The ankle is driven by a cord from a small pulley in the shin to a large one on the ankle axis, 177.2 mm apart. Your strut holds the pulleys' outer ends at that distance. Take the large pulley's axis and the pulleys' common inner face as zero; z points outward, and both pulleys are 13 mm wide.

- Large pulley: 87 mm over its flanges, with a 10 x 19 x 5 bearing set in its outer face, z 8 to 13. On the side away from the small pulley, screw heads stand off this face beyond 21 mm from the axis.
- Small pulley: 38 mm over its flanges, with a 10 mm stub from z 14 to 19 that needs a bearing of the same size.
- Shin: a flat pad at z -1, 206 mm from the large pulley's axis, with two screw holes 12 mm apart.

The cord pulls with 503 N at stall; count half of it on the strut. 40 a year, dry rooms.

About 250 N presses the strut's ends together, but off its plane: the cord runs at z 6.5 and a flat plate must lie outside the pulleys. Strength is easy, so stiffness against bowing sets the shape.

I print it in PETG, nearly solid. A 6 mm plate from z 14 to 20 tapers from 34 to 28 mm. In the free space between the pulleys a rib, 12 mm wide and 13 mm deep, fills the cord's own plane and stops 2 mm short of each flange. It makes the section nearly twenty times as stiff as the plate alone. Beside the ankle axis the plate is alone; there the journal, 6.5 mm off its middle, bends it with 250 × 6.5 = 1,625 N mm, or about 8 MPa.

At the ankle a 10 mm journal enters the pulley's bearing. On the side away from the small pulley the plate ends 17 mm from that axis, inside the circle of the screw heads. At the other end the bearing is pressed in from the inner side, against a thin shoulder. A foot beyond the small pulley comes down to the shin's pad, and takes two screws.

The model, in CadQuery:

```python
"""Ankle strut."""

import math
import cadquery as cq

PRESS = 0.08
LEAD_IN = 0.6
GAP = 1  # between links that turn on each other
SCREW_GRIP, SCREW_CLEAR, SCREW_ROOM = 4, 3.3, 6.4
BEARING_BORE, BEARING_OUTSIDE, BEARING_WIDTH, BEARING_RING, BEARING_LAND = 10, 19, 5, 12.9, 16.5  # 6800
PULLEY_WIDE = 13
FLANGE_HIGH = 3.5
DRIVE_GROOVE = 31
ANKLE_GROOVE = 80
ANKLE_DRIVE = (8, 177)
STRUT_THICK, STRUT_POST, STRUT_RIB = 6, 29, 12


def block(x0, x1, wide, z0, z1, radius):
    """A block along x, centred on y, with rounded upright edges."""
    return (
        cq.Workplane("XY", origin=((x0 + x1) / 2, 0, z0))
        .box(x1 - x0, wide, z1 - z0, centered=(True, True, False))
        .edges("|Z")
        .fillet(radius)
    )


def lobe(d_a, d_b, length, z, thick):
    """Two circles and the tangents between them."""
    r_a, r_b = d_a / 2, d_b / 2
    c = (r_a - r_b) / length
    s = math.sqrt(1 - c**2)
    return (
        cq.Workplane("XY", origin=(0, 0, z))
        .moveTo(r_a * c, r_a * s)
        .threePointArc((-r_a, 0), (r_a * c, -r_a * s))
        .lineTo(length + r_b * c, -r_b * s)
        .threePointArc((length + r_b, 0), (length + r_b * c, r_b * s))
        .close()
        .extrude(thick)
    )


def spun(profile):
    """Revolves corners (radius, z) about the z axis."""
    return cq.Workplane("XZ").polyline(profile).close().revolve(360, (0, 0), (0, 1))


def seat(through):
    """A pressed outer ring's bore from z = 0 up, open at the top, on a shoulder that the inner ring clears."""
    r, top = (BEARING_OUTSIDE - PRESS) / 2, BEARING_WIDTH
    return spun([
        (0, -through), (BEARING_LAND / 2, -through), (BEARING_LAND / 2, 0), (r, 0),
        (r, top - LEAD_IN), (r + LEAD_IN, top), (r + LEAD_IN, top + 0.1), (0, top + 0.1),
    ])


def journal():
    """A pressed inner ring's hub from z = 0 up, and the shoulder that sets the gap."""
    r, top = (BEARING_BORE + PRESS) / 2, BEARING_WIDTH
    return spun([
        (0, 0), (r - LEAD_IN, 0), (r, LEAD_IN), (r, top),
        (BEARING_RING / 2, top), (BEARING_RING / 2, top + GAP + 1), (0, top + GAP + 1),
    ])


def strut_of(drive, groove):
    """Holds the outer ends of both pulleys apart against the cords; its rib lies in their plane."""
    far, face = math.hypot(*drive), PULLEY_WIDE + GAP
    outer = face + STRUT_THICK
    top, free = far + STRUT_POST + 6, (groove / 2 + FLANGE_HIGH + 2, far - DRIVE_GROOVE / 2 - FLANGE_HIGH - 2)

    part = (
        lobe(34, 28, far, face, STRUT_THICK)
        .union(block(far, top, 24, face, outer, 4))
        .union(block(top - 12, top, 24, -GAP, face, 4))
    )

    # its top leans in toward the leg
    lean = (
        cq.Workplane("XZ")
        .polyline([(top - 21, outer), (top, face - 3), (top, outer)])
        .close()
        .extrude(15, both=True)
    )
    part = part.cut(lean)

    part = part.union(block(*free, STRUT_RIB, GAP, face, 3))
    part = part.union(journal().translate((0, 0, PULLEY_WIDE - BEARING_WIDTH)))
    part = part.cut(
        seat(2)
        .rotate((0, 0, 0), (1, 0, 0), 180)
        .translate((far, 0, face + BEARING_WIDTH))
    )

    # Head room and clearance
    head_seat = -GAP + SCREW_GRIP
    return (
        part.copyWorkplane(cq.Workplane("XY", origin=(far + STRUT_POST, 0, outer)))
        .pushPoints([(0, -6), (0, 6)])
        .cboreHole(SCREW_CLEAR, SCREW_ROOM, outer - head_seat)
    )


result = strut_of(ANKLE_DRIVE, ANKLE_GROOVE)
```
